- Holds the fixed end of a small tension spring that returns a lever. A switch box has three such levers, all with the same spring.
- Datum: the face of the steel sheet that the lever lies on. Two of the sheets are 1.5 mm thick and one is 2 mm; each has a 3.1 mm hole.
- Spring: 0.7 mm wire, 6 mm outside, with end loops of 4.6 mm bore. The loop must go on by hand and stay on while the lever moves.
- The lever's outer face lies up to 3.3 mm off the sheet, and the coils must clear it. At the lever's end the spring is held 6.35 to 6.5 mm off the sheet.
- Greatest pull: 0.8 N/mm x 17.6 mm of stretch, about 14 N, parallel to the sheet.
- Dry indoor air; 4,500 a year.

The stud must hold a loop at a set height and let a fitter slip it on without tools. It is a small turned pin of S235, plug-welded into the sheet and powder-coated with it.

- **Head:** 4.2 mm, so the 4.6 mm loop passes over the coated pin. Powder, 0.06 to 0.1 mm thick on each side, takes 0.12 to 0.2 mm of the 0.4 mm play and leaves at least 0.2 mm. A 4.4 mm head would have only 0.2 mm of play when bare; the powder could take all of it, and the loop might not go on by hand.
- **Neck:** 2.6 mm across and 1.5 mm wide. The spring draws the loop into it, and the head then stands 0.8 mm proud of the neck, more than the 0.7 mm wire, so the loop can't slide off.
- **Height:** the neck's middle is 6.35 mm off the sheet. The spring runs nearly parallel to the sheet, and its 3 mm radius just clears the lever.
- **Spigot:** 3 mm by 1.4 mm. It is shorter than the thinnest sheet, so one pin suits all three places and the weld fills what is left of the hole.

The spigot at the sheet's face bends most: 14 N x 6.35 mm over 2.65 mm³ is 34 MPa, so plain mild steel is enough.

CAD program (CadQuery, mm):

```python
"""Spring stud. z = 0 is the spigot's end; the sheet's face lies at z = 1.4."""

import cadquery as cq

PLAY = 0.3
PIN_NECK, PIN_NECK_L, SPIGOT_D, SPIGOT_L, SPRING_OFF = 2.6, 1.5, 3, 1.4, 6.2


def stepped(*steps):
    """A round piece from z = 0 upward; each step is a diameter and a length."""
    piece = cq.Workplane("XY")
    z = 0
    for d, length in steps:
        piece = piece.union(cq.Workplane("XY", origin=(0, 0, z)).circle(d / 2).extrude(length))
        z += length
    return piece.faces(">Z").edges().chamfer(0.3)


def pin_steps(loop):
    """Spigot, body, neck and head of a welded pin that holds a spring's loop so far off the sheet."""
    return [(SPIGOT_D, SPIGOT_L), (4.4, loop - PIN_NECK_L / 2), (PIN_NECK, PIN_NECK_L), (4.2, 1)]  # the head passes a 4.6 loop when coated


SPRING_STEPS = pin_steps(SPRING_OFF + PLAY / 2)

result = stepped(*SPRING_STEPS)
```
